- Steers the stem of a small gas valve, carries its spring, and limits its travel.
- Datum: the flat end of a tube with a 15 mm bore, on which the guide rests. Heights run toward the valve's head.
- Housing: a 20 mm bore round the guide, with a ledge 1.65 mm above the datum that traps its rim.
- Stem: 4.05 mm, sliding. A 6.8 mm shoulder on it sits at 8.2 mm when shut and must be stopped after 5 mm.
- Spring: 9.5 mm outside, 7.5 mm inside, resting 1.5 mm above the datum, with up to 33 N.
- Helium passes through the guide; at least 70 mm² open.
- Dry helium with a trace of oil, 5 to 40 °C.
- 6,000 a year.

With 33 N to carry and 6,000 to make, a stamping from 1.5 mm DC01 is enough. The disc is 19.8 mm across and has 0.15 mm of play under the ledge, so it is held without being clamped.

A sheet of 1.5 mm alone would be a short bearing. The die therefore extrudes a collar that stands 1.7 mm above the face and makes the 4.2 mm bore 3.2 mm long. The collar's top is also the stop: 8.2 − 3.2 = 5 mm of travel. At 5.7 mm across it fits inside the spring.

Three curved windows, 3.2 mm wide on a 12 mm circle, open 84 mm² together, of which the spring's end coil and the tube's edge leave about 75 mm² free. The webs between them are 2.8 mm wide and the rim 2.3 mm, both more than the sheet's thickness, so they punch cleanly. Tumbling takes the burrs off.

The part in build123d (millimetres):

```python
"""Guide."""

from build123d import *

GUIDE_SEAT_D = 20
GUIDE_D = GUIDE_SEAT_D - 0.2
GUIDE_T = 1.5
GUIDE_BORE = 4.2
COLLAR_H = 1.7
WINDOWS = 3
WINDOW_PCD = 12
WINDOW_W = 3.2
WINDOW_ARC = 60
ON_FLOOR = (Align.CENTER, Align.CENTER, Align.MIN)

with BuildPart() as guide:
    with BuildSketch():
        Circle(GUIDE_D / 2)
        with BuildLine(mode=Mode.PRIVATE):
            middle = CenterArc((0, 0), WINDOW_PCD / 2, -WINDOW_ARC / 2, WINDOW_ARC)
        with PolarLocations(0, WINDOWS):
            SlotArc(middle, WINDOW_W, mode=Mode.SUBTRACT)
    extrude(amount=GUIDE_T)
    Cylinder((GUIDE_BORE + GUIDE_T) / 2, GUIDE_T + COLLAR_H, align=ON_FLOOR)
    Hole(GUIDE_BORE / 2)

result = guide.part
```
